A 765 kg vacuum pump stands on two of these feet, one along each side: 400 a year. Heights count from the customer's open steel frame, lengths from the foot's middle.

- Frame: two M16 weld studs, 321 mm either side of the middle. The weld leaves a collar round the foot of each, about 20 mm across and 6 mm high.
- Casing: two flat seats, facing down and outward at 45°, 84 mm wide along the slope, from 150 to 252 mm either side of the middle. Their centre line is 211 mm up and 34 mm inside the stud line. Each has an M20 thread, square to the seat, at 209 mm.
- Gas port: keep a window 300 mm wide free between the seats, from 50 mm up.

The motor overhangs, so one end takes an estimated three quarters of the weight, up to about 3 kN per stud. That can be either end of the foot. The soles of both feet must finish in one plane.

The foot is sand cast in iron; only the sole, the slanted seats and the holes are machined. Two uprights carry the seats. The rail between them is 36 mm high, so it passes under the gas port.

Toes 22 mm high reach out to the studs. At a toe's root, 43 mm from the stud, bending gives 3,000 x 43 / (101 x 22² / 6) = 16 MPa, which is low for cast iron.

Each upright is hollowed from the outside, leaving a back wall of 10 to 14 mm. The pocket also gives a straight way in for the M20 screw and its key, along the 45° axis. Under the head are 30 mm of iron with a spot face.

The 22 mm screw holes leave 1 mm of play each way, so both soles can be levelled before tightening. The 19 mm stud holes allow 1.5 mm round the thread for the frame's errors. Alone they would not pass the 20 mm weld collars, and the sole would stand up to 6 mm off the frame. So both holes have a counterbore from below, 24 mm wide and 7 mm deep: the collar and its play need 20 + 2 x 1.5 = 23 mm, and 13 mm of iron stay under the nut. The sole is relieved by 3 mm over its middle 350 mm, so it bears at its ends and does not rock.

The part in build123d (millimetres):

```python
"""Foot."""

from math import cos, radians, sin
from build123d import *

DRAFT = 1
BREAK = 0.5  # x 45 degrees, on the cut edges that a hand meets
AXIS_Z, CENTRES = 343, 168
HALF_C = CENTRES / 2
AXES = [(-HALF_C, 0), (HALF_C, 0)]
CASING_L = 504
FACE_X = CASING_L / 2
PAD_R, PAD_W, PAD_ANGLE, PAD_X, FOOT_SCREW_X = 187, 84, 45, 160, 209
ANCHOR_X, ANCHOR_Y, ANCHOR_HOLE, ANCHOR_SEAT, ANCHOR_SEAT_D = 321, 250, 19, 20, 36
COLLAR_D, COLLAR_H = 24, 7  # room for the weld collar round the foot of each stud
FOOT_L, FOOT_FRONT, FOOT_PARTING, FOOT_BACK, TOE_H, RAIL_H, RELIEF_L, RELIEF_H = 694, -35, 6.5, 68, 22, 36, 350, 3
POCKET_W, POCKET_FLOOR, POCKET_BACK, FOOT_BROW, FOOT_GRIP, FOOT_HOLE, FOOT_SPOT_D = 69, 20, 54, 23, 30, 22, 34
UP = (Align.CENTER, Align.CENTER, Align.MIN)
CUT = Mode.SUBTRACT


def polar(r, angle, about=(0, 0)):
    return about[0] + r * cos(radians(angle)), about[1] + r * sin(radians(angle))


PAD = polar(PAD_R, 180 + PAD_ANGLE, AXES[0])
PAD_TOP, PAD_LOW = polar(PAD_W / 2, 90 + PAD_ANGLE, PAD), polar(PAD_W / 2, PAD_ANGLE - 90, PAD)
PAD_WAY = Vector(0, *polar(1, 180 + PAD_ANGLE))
FOOT_SEAT, FOOT_RIDGE, FOOT_HEEL = [(y + ANCHOR_Y, z + AXIS_Z) for y, z in (PAD, PAD_TOP, PAD_LOW)]
FOOT_SIDE = [polar(FOOT_BROW, 180 + PAD_ANGLE, FOOT_RIDGE), (FOOT_FRONT, 0), (FOOT_BACK, 0), FOOT_HEEL, FOOT_RIDGE]


def facing(at, way):
    return Plane(at, z_dir=way).location


def rims(part, *planes):
    """The outer edges of the faces that lie in these planes."""
    faces = [f for f in part.faces().filter_by(GeomType.PLANE) for plane in planes
             if abs(f.normal_at().dot(plane.z_dir)) > 0.9999 and abs(plane.to_local_coords(f.center()).Z) < 0.01]
    return ShapeList(e for f in faces for e in f.outer_wire().edges())


def foot_body(side):
    """The solid foot with this outline from the side, drafted both ways from its ridge."""
    half = [(FOOT_L / 2, -10), (FOOT_L / 2, TOE_H), (FACE_X + 26, TOE_H), (FACE_X + 1, 110), (FACE_X + 1, 260), (PAD_X, 260), (PAD_X, RAIL_H)]
    with BuildPart(mode=Mode.PRIVATE) as p:
        with BuildSketch(Plane.XZ.offset(-FOOT_PARTING)) as front:
            Polygon(*half, *[(-x, z) for x, z in half[::-1]], align=None)
            for corner, radius in ((1, 6), (2, 18), (3, 280), (6, 18)):
                fillet([v for v in front.vertices() if (Vector(abs(v.X), v.Y) - Vector(half[corner])).length < 0.1], radius)
        extrude(amount=FOOT_BACK, both=True, taper=DRAFT)
        with BuildSketch(Plane.YZ):
            Polygon(*side, align=None)
        extrude(amount=FOOT_L, both=True, mode=Mode.INTERSECT)
        face = p.faces().filter_by(lambda f: f.normal_at().Y < -0.9).sort_by(SortBy.AREA)[-1]
        fillet([e for e in face.edges() if e.center().Z > 1], 3)
    return p.part


def foot_pocket():
    ceiling = Plane(Vector(0, *FOOT_SEAT) + PAD_WAY * (FOOT_GRIP + 2), z_dir=PAD_WAY)
    with BuildPart(mode=Mode.PRIVATE) as p:
        with BuildSketch(Plane.ZX.offset(-POCKET_BACK)):
            with Locations((POCKET_FLOOR, 0)):
                Rectangle(AXIS_Z, POCKET_W, align=(Align.MIN, Align.CENTER))
        extrude(amount=2 * POCKET_BACK, taper=2 * DRAFT)
        split(bisect_by=ceiling)
        fillet([e for e in p.edges() if e.center().Y > FOOT_FRONT], 5)
    return p.part


with BuildPart() as p:
    add(foot_body(FOOT_SIDE))
    with Locations((-FOOT_SCREW_X, 0), (FOOT_SCREW_X, 0)):
        add(foot_pocket(), mode=CUT)
    chamfer(rims(p.part, Plane.XY, Plane((0, *FOOT_SEAT), z_dir=PAD_WAY)), BREAK)
    Box(RELIEF_L, 3 * FOOT_BACK, RELIEF_H, align=UP, mode=CUT)
    chamfer(rims(p.part, Plane.XY.offset(RELIEF_H)).filter_by(Axis.X), BREAK)
    with Locations((-ANCHOR_X, 0, ANCHOR_SEAT), (ANCHOR_X, 0, ANCHOR_SEAT)):
        Hole(ANCHOR_HOLE / 2, TOE_H)
        Cylinder(ANCHOR_SEAT_D / 2, 5, align=UP, mode=CUT)
    with Locations((-ANCHOR_X, 0), (ANCHOR_X, 0)):  # counterbores from below
        Cylinder(COLLAR_D / 2, COLLAR_H, align=UP, mode=CUT)
    with Locations(*[facing(Vector(x, *FOOT_SEAT) + PAD_WAY * FOOT_GRIP, PAD_WAY) for x in (-FOOT_SCREW_X, FOOT_SCREW_X)]):
        Hole(FOOT_HOLE / 2, FOOT_GRIP + 1)
        Cylinder(FOOT_SPOT_D / 2, 5, align=UP, mode=CUT)

result = p.part
```
